A control cabinet has a flush door that must not be pushed in past its wall. This part stops it on the lock's side.

- Datum: the outer face of the 1.5 mm sheet wall, and the upright edge of the door opening, straight for 615 mm.
- The door is a pan of about 7 kg. Its rim ends 22 mm behind the datum face, and its side stands 3 mm inside the opening's edge.
- The part is carried by the wall's inner face, beside the opening.
- A foam gasket begins 32 mm inside the edge and must stay free.
- The door is swung shut by hand, many times a day.
- The wall's outside must stay smooth.
- 200 pieces a year.

A bent angle does this with one fold: one leg reaches inward from the wall, and the other turns behind the door's rim. I make it from 1.5 mm DC01, the same thickness as the wall, so the two weld together evenly from the inside and nothing shows outside.

The first leg puts the lip's bearing face 22 mm behind the wall's outer face, so the rim lands on it when the door is flush. The lip is 24 mm wide over the bend. It reaches 22.5 mm into the opening and stays 9.5 mm clear of the gasket. The bend's inner radius is 1.5 mm, so the lip is already flat where the rim meets it.

At 500 mm long it supports most of the straight edge. A slammed door then bears on a line, where a small tab would dent its thin rim.

The model, in CadQuery:

```python
"""Door stop. x = 0 is the wall's inner face, 1.5 mm behind the datum face, and x runs into the cabinet; y runs along the opening's edge; z = 1.5 is in line with that edge, and z runs into the opening."""

import cadquery as cq

CABINET = dict(t=1.5)
DOOR = dict(deep=22)
DOOR_STOP = dict(long=500, lip=24)

SHEET = CABINET["t"]

deep, lip = DOOR["deep"], DOOR_STOP["lip"]
leg = deep - 2 * SHEET
stop = (
    cq.Workplane("XZ")
    .moveTo(0, 0)
    .lineTo(leg, 0)
    .tangentArcPoint((deep, 2 * SHEET), relative=False)
    .lineTo(deep, lip)
    .lineTo(deep - SHEET, lip)
    .lineTo(deep - SHEET, 2 * SHEET)
    .tangentArcPoint((leg, SHEET), relative=False)
    .lineTo(0, SHEET)
    .close()
    .extrude(DOOR_STOP["long"] / 2, both=True)
)

result = stop
```
